Under each drone motor sits its speed controller. Your part houses it, cools it, and carries the motor.

Origin: the rotor's axis, at your part's underside; x points outward along the arm.

- Below: a flat clamp flange. Four M4 screws at (±22, ±26) come up from it, pass through your part and end in the motor's base.
- Cable: a slot in the clamp, 26 mm along x and 14 mm wide, centred on x = 31.
- Controller: a potted block from x = -93 to 46, 36 mm wide and 17.5 mm high at its tallest. It sheds its heat through its flat metal base, which may cover the slot.
- Above: a flat lid, also held by M3 screws at (-94, ±25).

The motor pulls up with 195 N and twists with 7.2 N m. The rotor blows air and spray mist over everything. We build 1,200 a year.

The same piece has to conduct heat and carry thrust, so it is aluminium. It is milled from 6061 plate as an open box, 150 × 62 × 23.5 mm.

The controller is bonded to a 1.5 mm floor, with the clamp and the rotor's air on its other side. Its base also closes the cable slot. Above its tallest point 4.5 mm remain under the lid.

The lid has no seal, so spray mist creeps in. It can't run out through the cable slot, which the controller covers, so the floor has four 5 mm drain holes, 3.5 mm beside the controller. Two at (-70, ±24) drain the tray when it is level; they lie inward of the clamp, which ends at x = -45. Two at (44, ±24) drain it when the arm is folded down and its outer end is lowest. The clamp's flange is cut away under them, and their edges come within 2 mm of the end wall.

The walls are 1.5 mm too, as they carry little. The motor's load goes through four full-height bosses that the pocket leaves round the M4 holes, so the screws clamp solid metal. Each takes about 195 / 4 = 49 N of lift and 7.2 / (4 × 0.034) = 53 N sideways. The bosses stay 4 mm clear of the controller.

Two more bosses at the inner end hold the M3 threads. The main pocket corners have a radius of 4.2 mm, so an 8 mm cutter reaches the floor.

The part in FreeCAD (millimetres):

```python
"""Controller tray. z = 0 is the arm's axis, 21 mm below the tray's underside."""

import math

import FreeCAD as App
import Part
from FreeCAD import Vector

CLAMP_TO = 50
MOUNT_W = 62
TRAY_Z = 21
LID_Z = 44.5
TRAY_FROM, TRAY_WALL, TRAY_FLOOR, TRAY_R = -100, 1.5, 1.5, 6
MOTOR_SCREWS = [(x, y) for x in (-22, 22) for y in (-26, 26)]
LID_SCREWS = [(-94, -25), (-94, 25)]
FEED_X, FEED_L, FEED_W = 31, 26, 14  # way of the harness into the tray
DRAIN_D, DRAINS = 5, [(x, y) for x in (-70, 44) for y in (-24, 24)]  # beside the controller; the outer pair drains the folded arm
PITCH = {3: 0.5, 4: 0.7, 5: 0.8, 6: 1}


def outline(corners):
    """A face through the corners (x, y, radius)."""
    points = [Vector(x, y, 0) for x, y, radius in corners]
    arcs = []
    for i, (x, y, radius) in enumerate(corners):
        corner = points[i]
        back = (points[i - 1] - corner).normalize()
        ahead = (points[(i + 1) % len(points)] - corner).normalize()
        half = back.getAngle(ahead) / 2
        reach = radius / math.tan(half)
        middle = (back + ahead).normalize() * (radius / math.sin(half) - radius)
        arcs.append(Part.Arc(corner + back * reach, corner + middle, corner + ahead * reach).toShape())
    edges = []
    for i, arc in enumerate(arcs):
        following = arcs[(i + 1) % len(arcs)]
        edges += [arc, Part.makeLine(arc.Vertexes[-1].Point, following.Vertexes[0].Point)]
    return Part.Face(Part.Wire(edges))


def pin(d, at, along, length):
    return Part.makeCylinder(d / 2, length, Vector(*at), along)


def plain(at, along, d, depth, **more):
    return dict(at=at, along=along, d=d, depth=depth, **more)


def tapped(at, along, m, thread, depth):
    return plain(at, along, round(m - PITCH[m], 1), depth, tap=m, tap_depth=thread)


def drill(body, holes):
    """Cuts the holes; threads stand at their major diameter."""
    for hole in holes:
        body = body.cut(pin(hole["d"], hole["at"], hole["along"], hole["depth"]))
        if "tap" in hole:
            body = body.cut(pin(hole["tap"], hole["at"], hole["along"], hole["tap_depth"]))
    return body


Z = Vector(0, 0, 1)
DOWN = Vector(0, 0, -1)


def feed_slot():
    r = FEED_W / 2
    left, right = FEED_X - FEED_L / 2 + r, FEED_X + FEED_L / 2 - r
    a, b, c, d = Vector(left, -r, 0), Vector(right, -r, 0), Vector(right, r, 0), Vector(left, r, 0)
    return Part.Face(Part.Wire([
        Part.makeLine(a, b),
        Part.Arc(b, Vector(right + r, 0, 0), c).toShape(),
        Part.makeLine(c, d),
        Part.Arc(d, Vector(left - r, 0, 0), a).toShape(),
    ]))


def tray_outline():
    return outline([(x, y, TRAY_R) for x, y in ((TRAY_FROM, -MOUNT_W / 2), (CLAMP_TO, -MOUNT_W / 2), (CLAMP_TO, MOUNT_W / 2), (TRAY_FROM, MOUNT_W / 2))])


def tray_pocket():
    """The controller's room, which leaves a boss for each screw."""
    wide, narrow, r = MOUNT_W / 2 - TRAY_WALL, 22, 4.2
    half = [(TRAY_FROM + TRAY_WALL, -narrow + 2, r), (-88, -narrow + 2, 2), (-80, -wide, r), (-33, -wide, r), (-26, -narrow, 3), (-18, -narrow, 3), (-11, -wide, r),
            (11, -wide, r), (18, -narrow, 3), (26, -narrow, 3), (33, -wide, r), (CLAMP_TO - TRAY_WALL, -wide, r)]
    return outline(half + [(x, -y, r) for x, y, r in half[::-1]])


TRAY_TAPS = [tapped((x, y, LID_Z), DOWN, 3, 8, 11) for x, y in LID_SCREWS]

part = tray_outline().translated(Z * TRAY_Z).extrude(Z * (LID_Z - TRAY_Z))
part = part.cut(tray_pocket().translated(Z * (TRAY_Z + TRAY_FLOOR)).extrude(Z * LID_Z))
part = part.cut(feed_slot().extrude(Z * LID_Z))
part = drill(part, TRAY_TAPS + [plain((x, y, LID_Z), DOWN, 4.5, LID_Z) for x, y in MOTOR_SCREWS] + [plain((x, y, LID_Z), DOWN, DRAIN_D, LID_Z) for x, y in DRAINS])

result = part
Part.show(result)
```
